- 50 a year, for the outer side of a walking robot's left calf, over the ankle drives and their moving rod.
- Datum: knee axis. X forward, Y outward, Z up.
- Shank frame: outer face at Y 9, M3 threads at (X, Z) = (39, -77), (13, -270) and (9, -318). A 3 mm tab of the front trim lies on the first two.
- Lower ankle drive: 64 mm across at X 17, Z -166, reaching Y 38.5.
- Upper drive's crank: turns about X -7, Z -98, reaching Y 37. From it a 9 mm rod runs down to the heel.
- Knee: cheeks and cap of radius 42 round the datum. A link with an eye of radius 13.5 swings on a pin at X -15.2, Z -32.6.
- The thigh closes in from behind, up to 130°.
- Inner shell: meets at Y 0. Front trim: edge at Y 13.7 for most of its length.
- The shoe's collar moves below Z -345 in front. Behind, it rises to Z -325 as the toes point down, up to 60°.
- Light knocks, indoors.

Most of this shell's shape is what moving neighbours leave over, and the rest is a smooth calf. Cut-outs in many directions suit sintered PA12, which needs no tool for them.

The wall is 2.2 mm and the calf 46.5 wide on this side, which leaves nearly 6 mm behind the lower drive for its leads. Three posts reach in to the frame. The two that share the trim's tabs end at Y 12, the lowest at Y 9. Each takes an M3 screw, sunk to a 2.5 mm floor.

At the top the shell is cut to a radius of 44.5 round the knee and 14.5 round the link's eye. Its upper rear is open for the link and the folding thigh, and its lower rear for the rod and the heel. Behind X 2 the lower edge lies at Z -322, 3 mm above the highest point that the shoe's collar reaches. With that edge at Z -336, the collar would strike the shell's lower rear corner once the toes were more than about 48° down, and at 60° it would stand 6 mm into it. The inner shell meets the collar in the same way, so I've asked its designer for the same cut, to Z -322.

Where such cuts meet the curved skin at a slant, the rim runs out thin over its last 1.5 mm. I accept that on a cover. Three 3 mm holes run down the front.

The model, in FreeCAD:

```python
"""Left outer calf shell."""

import math
import FreeCAD as App
import Part
from FreeCAD import Vector

WALL, SEAM = 2.2, 0.3  # of the printed shells; half the gap between two of them
CALF = [(-345, -34, 23, 30, 3, 5), (-280, -37, 31, 34, 2.8, 5), (-220, -40, 46, 41, 3.2, 5), (-165, -46, 60, 46.5, 3.8, 5), (-100, -52, 63, 46.5, 2.8, 5), (-50, -36, 61, 43, 2.8, 4.5), (-10, -14, 56, 41, 3, 4)]
THREADS = {3: (0.5, 3.4, 6, 5.5, 2.5)}


def spot(axis, u, v, w):
    return Vector(*{"x": (w, u, v), "y": (u, w, v)}[axis])


def polar(radius, angle):
    return radius * math.cos(math.radians(angle)), radius * math.sin(math.radians(angle))


def rounded(*corners):
    """An outline through corners (u, v) or (u, v, radius): for each corner, the start, middle and end of its arc."""
    out = []
    for before, here, after in zip(corners[-1:] + corners[:-1], corners, corners[1:] + corners[:1]):
        p, radius = Vector(here[0], here[1], 0), here[2] if len(here) > 2 else 0
        if not radius:
            out.append((p,))
            continue
        a = (Vector(before[0], before[1], 0) - p).normalize()
        b = (Vector(after[0], after[1], 0) - p).normalize()
        half = math.acos(max(-1, min(1, a.dot(b)))) / 2
        run = radius / math.tan(half)
        out.append((p + a * run, p + (a + b).normalize() * (radius / math.sin(half) - radius), p + b * run))
    return out


def both_sides(*corners):
    """A rounded outline from its half at positive u, listed upward."""
    return rounded(*corners, *((-c[0], *c[1:]) for c in corners[::-1] if c[0]))


def sketch(axis, w, outline):
    arcs, edges = [[spot(axis, p.x, p.y, w) for p in arc] for arc in outline], []
    for arc, following in zip(arcs, arcs[1:] + arcs[:1]):
        if len(arc) == 3:
            edges.append(Part.Arc(*arc).toShape())
        if (arc[-1] - following[0]).Length > 1e-6:
            edges.append(Part.LineSegment(arc[-1], following[0]).toShape())
    return Part.Face(Part.Wire(edges))


def prism(axis, a, b, outline):
    return sketch(axis, a, outline).extrude(spot(axis, 0, 0, b - a))


def rod(axis, a, b, d, at=(0, 0)):
    return Part.makeCylinder(d / 2, b - a, spot(axis, *at, a), spot(axis, 0, 0, 1))


def section(z, back, front, half, full_front, full_back):
    """The outline at height z: two half superellipses that meet at the widest line."""
    mid, edges = (back + front) / 2, []
    for deep, power in ((front - mid, full_front), (back - mid, full_back)):
        turns = [k * math.pi / 200 for k in range(201)]
        fine = [Vector(mid + deep * (abs(math.sin(t)) ** (2 / power) if 0 < k < 200 else 0), half * math.copysign(abs(math.cos(t)) ** (2 / power), math.cos(t)), z) for k, t in enumerate(turns)]
        run = [0]
        for a, b in zip(fine, fine[1:]):
            run.append(run[-1] + (b - a).Length)
        points = [fine[0]]
        for k in range(1, 12):
            s = run[-1] * k / 12
            i = sum(r <= s for r in run) - 1
            points.append(fine[i] + (fine[i + 1] - fine[i]) * ((s - run[i]) / (run[i + 1] - run[i])))
        points.append(fine[-1])

        # Cubic spline through the points, square to the widest line at both ends
        lead = Vector(math.copysign(run[-1] / 36, deep), 0, 0)
        poles = [points[0], points[0] + lead, *points[1:-1], points[-1] + lead, points[-1]]
        for _ in range(40):
            for k in range(1, 12):
                before, after = 1 / 4 if k == 1 else 1 / 6, 1 / 4 if k == 11 else 1 / 6
                poles[k + 1] = (points[k] - poles[k] * before - poles[k + 2] * after) * (1 / (1 - before - after))
        if deep < 0:
            poles.reverse()
        curve = Part.BSplineCurve()
        curve.buildFromPolesMultsKnots(poles, [4] + [1] * 11 + [4], [float(k) for k in range(13)], False, 3)
        edges.append(curve.toShape())
    return Part.Wire(edges)


def even(rows):
    """Rows at even steps, on curves that pass through the given ones and never overshoot them."""
    steps = [math.hypot(b[0] - a[0], max(abs(v - u) for u, v in zip(a[1:4], b[1:4]))) for a, b in zip(rows, rows[1:])]
    rates = [[(v - u) / h for u, v in zip(a, b)] for a, b, h in zip(rows, rows[1:], steps)]
    slopes = [rates[0], *([2 * p * q / (p + q) if p * q > 0 else 0 for p, q in zip(a, b)] for a, b in zip(rates, rates[1:])), rates[-1]]
    out, count = [], min(2 * len(rows), 18)
    for i in range(count):
        s, k = i * sum(steps) / (count - 1), 0
        while k < len(steps) - 1 and s > steps[k]:
            s, k = s - steps[k], k + 1
        t, h = s / steps[k], steps[k]
        out.append([(1 + 2 * t) * (1 - t) ** 2 * a + t * (1 - t) ** 2 * h * p + t * t * (3 - 2 * t) * b + t * t * (t - 1) * h * q for a, b, p, q in zip(rows[k], rows[k + 1], slopes[k], slopes[k + 1])])
    return out


def skin(rows, wall=0):
    """A smooth solid through the rows. With a wall: the room inside it, which runs past each end."""
    rows = even(rows)
    if wall:
        inner = []
        for k, row in enumerate(rows):
            a, b = rows[max(k - 1, 0)], rows[min(k + 1, len(rows) - 1)]
            rises = [way * (b[i] - a[i]) / (b[0] - a[0]) for i, way in ((1, -1), (2, 1), (3, 1))]
            lift = math.sin(math.atan(sum(rises) / 3))
            back, front, half = (wall * (math.hypot(1, r) - r * lift) for r in rises)
            inner.append([row[0] + wall * lift, row[1] + back, row[2] - front, row[3] - half, *row[4:]])
        inner[0][0] = min(inner[0][0], rows[0][0] - 0.5)
        inner[-1][0] = max(inner[-1][0], rows[-1][0] + 0.5)
        rows = [inner[0], *(r for r in inner[1:-1] if inner[0][0] + 0.2 < r[0] < inner[-1][0] - 0.2), inner[-1]]
    return Part.makeLoft([section(*row) for row in rows], True, False, False, 8)


FAR, BOSS, BOSS_FLOOR, SHELL_SCREW = 200, 9.5, 2.5, 3
PINHOLE = 3


def less(solid, *tools):
    """The solid without the tools, one after the other; a list is a pattern of tools."""
    for tool in tools:
        solid = largest(solid.cut(tool))
    return solid


def largest(shape):
    """Chips that a cut leaves loose are dropped."""
    return max(shape.Solids, key=lambda s: s.Volume)


def cover(shell, core, fixings):
    """A piece of shell with its recessed screw bosses. Bosses end on the core, halfway through the wall.
    A fixing is (the face that the boss stands on, place)."""
    posts = [largest(core.common(rod("y", face, face + FAR, BOSS, at))) for face, at in fixings]
    holes = [rod("y", face - 1, face + FAR, THREADS[SHELL_SCREW][1], at).fuse(rod("y", face + BOSS_FLOOR, face + FAR + 1, THREADS[SHELL_SCREW][2], at)) for face, at in fixings]
    return less(largest(shell.fuse(posts)), holes)


CRANK = 36
CRANK_ANGLE = 245
LINK_EYE = 13.5
KNEE_RADIUS = 42
STRIP_RIB = 3
SPINE = 9
CALF_SHARED, CALF_LOW, CALF_STRIP = [(39, -77), (13, -270)], (9, -318), 14
CALF_HOLES = [(CALF_STRIP + 9, z) for z in (-35, -125, -215)]


def calf_strip_region(gap):
    """It widens round the ends of the side shells, above the ankle. Its seam is cut from the front, so both edges keep the wall's thickness."""
    w = CALF_STRIP + gap
    return prism("x", 2 - gap, FAR, both_sides((40, -400), (40, -334.5 + gap), (21.5 + gap, -331 + gap, 6), (20.5 + gap, -308, 40), (w, -285, 30), (w, 0)))


def calf_shell():
    knee = rod("y", -FAR, FAR, 2 * KNEE_RADIUS + 5)
    eye = rod("y", 0, FAR, 2 * LINK_EYE + 2, polar(CRANK, CRANK_ANGLE))
    ankle = prism("x", -FAR, FAR, both_sides((40, -400), (40, -336), (16, -336), (10, -344), (0, -344)))
    tongue = prism("y", -FAR, FAR, rounded((-80, -400), (2, -400), (2, -322, 4), (-27, -322, 18), (-42, -300), (-80, -300)))  # clears the shoe's collar with the toes down
    hollow = prism("y", -FAR, FAR, rounded((-10, 0), (-80, 0), (-80, -108), (-5, -42)))
    return less(skin(CALF), skin(CALF, WALL), knee, hollow, ankle, tongue, eye), skin(CALF, WALL / 2)


CALF_FIXINGS = [*((SPINE + STRIP_RIB, at) for at in CALF_SHARED), (SPINE, CALF_LOW)]


def calf_half():
    shell, core = calf_shell()
    side = Part.makeBox(1400, 700, 1400, Vector(-700, SEAM, -700))
    holes = [rod("x", 0, FAR, PINHOLE, at) for at in CALF_HOLES]
    return cover(less(largest(shell.common(side)), calf_strip_region(SEAM), holes), core, CALF_FIXINGS)


result = calf_half()
Part.show(result)
```
